Pulled out 30 mm to the left, this slider puts a polarizing glass, 25 x 1.2 mm, into the microscope's image beam. Pushed in, it leaves the beam free.

The datum is the optical axis at the underside of the illuminator's lid. The slider runs in a room in that lid, 3.3 mm high. It reaches 45 mm to each side and 15.2 mm to front and rear, with corners of 3 mm radius. A thin plate with a 24 mm opening closes it below. From the room a slot leads to the left, from 3.2 mm in front of the axis to 15.2 mm behind it. It opens in the housing's side, 67 mm from the axis.

A sprung ball of 3 mm presses down with 3 N, 50 mm left of the axis and 6 mm behind it. It should mark both positions. The room's ends are the stops. Fingers work the slider; stray light must be kept down. Build rate: 200 a year.

The room is 90 mm long and the travel 30 mm, so the plate is 60 mm long and meets an end wall in each position. It is 3 mm thick and 30 mm wide, which leaves 0.3 mm of play in height and 0.4 mm across.

Two 22 mm holes lie 30 mm apart, one open and one for the glass. The glass drops into a recess of 25.1 mm and rests on a ledge about 1.5 mm wide, with its face below the plate's.

A tongue 18 mm wide passes through the slot. It is narrower than the plate, and the shoulder beside it stops the slider when it is pulled. Two 2 mm holes in the tongue, 30 mm apart, catch the ball. Leaving one takes about 3 N x tan 42° = 2.7 N plus friction, easy for a finger.

The grip outside is 35 x 9 mm with corners of 1.5 mm radius and stays 0.3 mm off the housing. The edges round its outer face are drawn sharp; for the fingers they must get a chamfer of 0.5 mm. Plate and grip are milled in one piece from 6061, so nothing can work loose. The inner corners where the tongue meets plate and grip must stay sharp, as drawn. A 3 mm cutter standing on the plate's face would leave a radius of 1.5 mm there, and the slider would stop about 0.7 mm short when pulled. So these corners are milled from the plate's edges. Black anodising cuts reflections.

The part in build123d (millimetres):

```python
"""Analyzer slider."""

from build123d import *

HERE = Location()
CUT = Mode.SUBTRACT


def lift(z):
    return Pos(0, 0, z)


HALF = 67
ARM_TOP = 378.5
ANALYZER_TRAVEL = 30
ANALYZER_HALF = 15
SLIDER_ROOF = ARM_TOP + 3.3
SLIDER_TONGUE = -3
SLIDER_PLUNGER = Pos(-50, 6, SLIDER_ROOF)


def rect(u0, u1, v0, v1, radius=0):
    with BuildSketch() as sketch:
        with Locations(((u0 + u1) / 2, (v0 + v1) / 2)):
            Rectangle(abs(u1 - u0), abs(v1 - v0))
        if radius:
            fillet(sketch.vertices(), radius)
    return sketch.sketch


def discs(d, spots=((0, 0),)):
    with BuildSketch() as sketch:
        with Locations(*spots):
            Circle(d / 2)
    return sketch.sketch


def along_z(sketch, z0, z1, mode=Mode.ADD, at=HERE):
    """Extrudes a sketch in (x, y)."""
    extrude(at * lift(min(z0, z1)) * sketch, abs(z1 - z0), dir=Plane(at).z_dir, mode=mode)


def along_x(sketch, x0, x1, mode=Mode.ADD, at=HERE):
    """Extrudes a sketch in (y, z)."""
    along_z(sketch, x0, x1, mode, at * Plane.YZ.location)


with BuildPart() as slider:
    along_z(rect(-ANALYZER_HALF, ANALYZER_HALF + ANALYZER_TRAVEL, -ANALYZER_HALF, ANALYZER_HALF, 3.5), 0.05, 3.05)
    along_z(rect(-HALF - 1, 0, SLIDER_TONGUE, ANALYZER_HALF), 0.05, 3.05)
    along_x(rect(-7, 28, -4, 5, 1.5), -HALF - 6, -HALF - 0.3)
    along_z(discs(22, [(0, 0), (ANALYZER_TRAVEL, 0)]), 0, 4, CUT)
    along_z(discs(25.1, [(ANALYZER_TRAVEL, 0)]), 1.5, 4, CUT)
    along_z(discs(2, [(SLIDER_PLUNGER.position.X + shift, SLIDER_PLUNGER.position.Y) for shift in (0, ANALYZER_TRAVEL)]), 0, 4, CUT)  # detents

result = slider.part
```
